Design the body of a robot cleaner's dirt bin; 300,000 a year. Coordinates in mm from the robot's centre: x sideways, y rearward, z from the floor.

- Well: x ±95.3, y 19.9 to 67.1, floor z 12, lid z 78. The bin lifts straight out.
- Inlet: soft lip in front, opening 58.7 × 14.7, centred x −5, z 35. A rubber flap inside has two 2 mm holes at x −25 and 15, z 46.
- Door: closes the back at y 64.6. Its filter frame, 113 × 41, reaches 12 forward. Its arms, 12.4 wide at z 44.5, lie at x ±92.7 to ±94.3; barbs point 0.8 inward at y 48.3 to 52.6. A lip 6 deep, set 4.7 in from the bin's outside, carries a foam seal 4 wide and 5 deep, which presses on the bin's inner walls.
- Handle: 96 wide, 4 thick, 2.4 mm pivots at y 60.6, z 74.7; folds flat. Two keepers, 2.6 high, are glued in behind the pivots at y 62 to 64.5; their cover plates inside the bin start at y 59.

It must hold 350 ml with the door on, under 1,500 Pa of suction. Users want to see the level, and will drop it.

Seeing the dirt and surviving a fall both point to clear PC. The body is an injection-moulded box whose core leaves through the door's opening. Only the two catch pockets need slides.

It fills the well: 189.6 mm wide, z 12 to 77.4, with 1.8 mm walls, thinned to 0.9 mm behind the catch pockets. The inside is about 10,900 mm² × 42 mm = 460 ml. Taking off draft, filter frame and door seal leaves about 390 ml.

Suction hardly loads it: 0.5 × 0.0015 × 62²/1.8² = 0.9 MPa in the front wall.

Channels 2.2 mm deep in the sides take the door's arms, so the catches stay outside the dirt. A channel along the top lets the handle lie flat, and open notches receive its pivots. The notches run through into the bin, so the glued keepers fill them behind the pivots.

The inlet is 58.4 × 14.4 mm, with two pegs above it for the flap. The lower front edge is bevelled so that the bin slides past the soft lip. Most inside corners are rounded by 0.5 mm or more, because PC cracks from sharp corners in a fall. That includes those along the side channels' floors, inside the bin beside all three channels, where the side channels meet the front wall, and in the catch pockets. The corners beside the channels have 1.5 mm at the door, of which the draft leaves 1.1 mm at the front wall, so the 0.9 mm radius round that wall runs on without a break. Beside the handle's channel the radii end at y 58, ahead of the keepers, whose cover plates fill the corner: its last 6.6 mm stays sharp.

The model, in CadQuery:

```python
"""Bin."""

import math
import cadquery as cq

DRAFT, DEEP = 1, 0.55  # degrees; tall walls take the smaller one
SKIN = 1.8
ROOT = 0.5
DECK_MIDDLE = -5
DUCT_HALF = 30
DUCT_Z = (27, 43)
BIN_X, BIN_Y, BIN_Z, BIN_DOOR_Y = 94.8, (20.6, 66.6), (12, 77.4), 64.6
BIN_FLAP_PEGS = (20, 46)
HANDLE_AXIS, HANDLE_HALF = (60.6, 74.7), 48


def shape(y, corners):
    """A closed outline in x and z, at y. Its corners (x, z, r) are square, and rounded where r is not 0."""
    sketch = cq.Workplane("XZ", origin=(0, y, 0))
    for i, (u, v, r) in enumerate(corners):
        here = cq.Vector(u, v)
        back = (cq.Vector(*corners[i - 1][:2]) - here).normalized() * r
        on = (cq.Vector(*corners[(i + 1) % len(corners)][:2]) - here).normalized() * r
        start, end = here + back, here + on
        middle = here + (back + on) * (1 - math.sqrt(0.5))
        sketch = sketch.lineTo(start.x, start.y) if i else sketch.moveTo(start.x, start.y)
        if r:
            sketch = sketch.threePointArc((middle.x, middle.y), (end.x, end.y))
    return sketch.close().val()


HANDLE_FLOOR, BIN_CATCH = HANDLE_AXIS[1] - 2.2, (48, 52.5, 44.5)  # the catch pockets: y from, y to, height
CATCH_X = BIN_X - 2.2
CATCH_HALF = 6.6


def bin_section(y, inset, lean=0):
    """A channel along the top takes the handle, and one in each side an arm of the door, outside the dirt.
    The draft moves the walls in by lean, about the centres of the radii."""
    i = inset + lean
    x, (low, high), r = BIN_X - i, BIN_Z, max(4 - inset, 0.6) - lean
    # inside the bin; the draft takes 0.4 off the corners beside the channels by the front wall
    knee, hollow = (min(inset, 1.5) - lean, min(inset, 1.5) + lean) if inset else (0, 0)
    side = [
        (x, low + i, r),
        (x, BIN_CATCH[2] - CATCH_HALF - i, knee),
        (CATCH_X - i, BIN_CATCH[2] - CATCH_HALF - i, ROOT + lean),
        (CATCH_X - i, BIN_CATCH[2] + CATCH_HALF + i, ROOT + lean),
        (x, BIN_CATCH[2] + CATCH_HALF + i, knee),
        (x, high - i, r),
        (HANDLE_HALF + 0.3 + i, high - i, knee),
        (HANDLE_HALF + 0.3 + i, HANDLE_FLOOR - i, hollow),
    ]
    return shape(y, side + [(-u, v, bend) for u, v, bend in side[::-1]])


def bin_block(inset, y):
    """The section, carried from the door to y; it narrows on the way by the draft."""
    lean = (BIN_DOOR_Y - y) * math.tan(math.radians(DEEP))
    block = cq.Solid.makeLoft([bin_section(BIN_DOOR_Y, inset), bin_section(y, inset, lean)], True)
    return cq.Workplane(obj=block)


def bin_catches():
    """Round in their corners and along the edges of their floors."""
    y0, y1, z = BIN_CATCH
    return (
        cq.Workplane("YZ", origin=(CATCH_X - 1, (y0 + y1) / 2, z))
        .rect(y1 - y0, 2 * 6.3)
        .extrude(10)
        .edges("|X")
        .fillet(0.6)
        .faces("<X")
        .edges()
        .fillet(ROOT)
        .mirror("YZ", union=True)
    )


def make_bin():
    y, z = HANDLE_AXIS
    notches = (
        cq.Workplane("YZ", origin=(HANDLE_HALF - 1, 0, 0))
        .moveTo(y, z - 1.3)
        .lineTo(BIN_DOOR_Y, z - 1.35)
        .lineTo(BIN_DOOR_Y, z + 1.35)
        .lineTo(y, z + 1.3)
        .threePointArc((y - 1.3, z), (y, z - 1.3))
        .close()
        .extrude(4)
        .mirror("YZ", union=True)
    )

    floor = BIN_Y[0] + SKIN
    body = bin_block(0, BIN_Y[0]).cut(bin_block(SKIN, floor))
    # all round the front wall
    body = body.edges(cq.selectors.BoxSelector((-100, floor - 0.1, 0), (100, floor + 0.1, 100))).fillet(SKIN / 2)
    # along the floor of the handle's channel
    body = body.edges(
        cq.selectors.BoxSelector((-HANDLE_HALF - 1, 40, HANDLE_FLOOR - 0.5), (HANDLE_HALF + 1, 45, HANDLE_FLOOR + 0.5))
    ).fillet(ROOT)

    # ends the radii ahead of the keepers' plates, with 0.05 for glue
    wall, roof = HANDLE_HALF + 0.3 + SKIN, BIN_Z[1] - SKIN
    plates = (
        cq.Workplane("XZ", origin=(0, BIN_DOOR_Y, 0))
        .pushPoints([(wall + 0.975, roof - 0.975), (-wall - 0.975, roof - 0.975)])
        .rect(2.05, 2.05)
        .extrude(BIN_DOOR_Y - 58, taper=DEEP)
    )
    body = body.cut(plates)

    x, height = BIN_FLAP_PEGS
    pegs = (
        cq.Workplane("XZ", origin=(DECK_MIDDLE, floor, 0))
        .pushPoints([(x, height), (-x, height)])
        .circle(1)
        .extrude(-1.5)
    )
    body = body.union(pegs)

    # leads it past the soft lip
    lead = (
        cq.Workplane("YZ", origin=(-45, 0, 0))
        .polyline([(BIN_Y[0], BIN_Z[0]), (BIN_Y[0] + 1.5, BIN_Z[0]), (BIN_Y[0], BIN_Z[0] + 3.5)])
        .close()
        .extrude(80)
    )
    body = body.cut(lead)

    duct_section = (
        cq.Sketch()
        .rect(2 * (DUCT_HALF - 0.8), DUCT_Z[1] - DUCT_Z[0] - 2 * 0.8)
        .vertices()
        .fillet(3 - 0.8)
    )
    duct = (
        cq.Workplane("XZ", origin=(DECK_MIDDLE, floor, sum(DUCT_Z) / 2))
        .placeSketch(duct_section)
        .extrude(SKIN, taper=DRAFT)
    )
    return body.cut(duct).cut(bin_catches()).cut(notches)


result = make_bin()
```
